Floor plate for a drone's foam body; it holds the battery and carries the sprung camera mount. Datum: y aft from the nose, x from the centre line, in mm.

- Seat in the foam: 3 deep, y 106 to 410; 84 wide as far as y 294, widening to 110 at y 307.
- Battery: 65 wide, 880 g, y 129 to 297, under two straps 20 wide and 1.5 thick at y 165 and 250, which pass beneath this plate.
- A stop plate, 3 thick, stands behind the battery on two tabs 12 wide at x ±15. Launch pushes it aft with 29 N.
- Four camera dampers snap in at x ±44, y 316 and 392: 7 mm necks, grooves for a 3 mm plate.
- Two lenses, 29 across, pass down at y 329 and 379 and need room to swing.
- A steel stud ends 6 below, at y 138; it must never reach the battery.
- 1,000 a year.

The damper grooves and the seat both ask for 3 mm, and plywood of that thickness glues straight to foam. A laser cuts the whole part, so each joint is a slot or a hole.

Above the launch stud the plate stays unbroken: if a hard landing drives the stud up, it meets wood before the battery. The four strap slots, 3 x 22 mm, lie at the battery's sides, so the straps pull straight down.

Two slots of 12.2 x 3.2 mm take the stop's tabs. The 29 N of the launch goes through them into the plate, and from there into the foam along the whole glued face. One window of 58 x 92 mm passes both lenses with more than 14 mm to spare at the sides. It leaves 8 mm of wood behind the stop's slots. The damper holes are 7 mm, in the part where the plate widens to 110 mm.

CAD program (CadQuery, mm):

```python
"""Battery tray."""

import cadquery as cq

PLY = 3
TRAY = [(42, 106), (42, 294), (55, 307), (55, 410)]
BATTERY = (65, 168, 40)
BATTERY_Y = 129
BATTERY_END = BATTERY_Y + BATTERY[1]
STRAPS_Y, STRAP_W, STRAP_T = (165, 250), 20, 1.5
STRAP_X = BATTERY[0] / 2 + STRAP_T / 2
STOP_W = 60
STOP_TAB = 12
CAMERAS_Y = (329, 379)
BRACKET_W = 52
BRACKET_Y = sum(CAMERAS_Y) / 2
BRACKET_L = 96
CAMERA_BALL = (14, 12, 7, 1.6)
CAMERA_DAMPERS = [(s * 44, BRACKET_Y + k * 38) for s in (1, -1) for k in (1, -1)]


def both(half):
    """A symmetric outline from its half, which runs aft."""
    return half + [(-x, y) for x, y in half[::-1]]


def make_battery_tray():
    """Unbroken under the battery, which it shields from the launch hook's stud."""
    tray = cq.Workplane("XY").polyline(both(TRAY)).close().extrude(PLY).edges("|Z").fillet(4)
    window = (
        cq.Workplane("XY")
        .center(0, BRACKET_Y)
        .rect(BRACKET_W + 6, BRACKET_L - 4)
        .extrude(PLY)
        .edges("|Z")
        .fillet(8)
    )
    dampers = cq.Workplane("XY").pushPoints(CAMERA_DAMPERS).circle(CAMERA_BALL[2] / 2).extrude(PLY)
    straps = (
        cq.Workplane("XY")
        .pushPoints([(s * STRAP_X, y) for s in (1, -1) for y in STRAPS_Y])
        .rect(PLY, STRAP_W + 2)
        .extrude(PLY)
    )
    stops = (
        cq.Workplane("XY")
        .pushPoints([(s * STOP_W / 4, BATTERY_END + PLY / 2) for s in (1, -1)])
        .rect(STOP_TAB + 0.2, PLY + 0.2)
        .extrude(PLY)
    )
    return tray.cut(window).cut(dampers).cut(straps).cut(stops)


result = make_battery_tray()
```
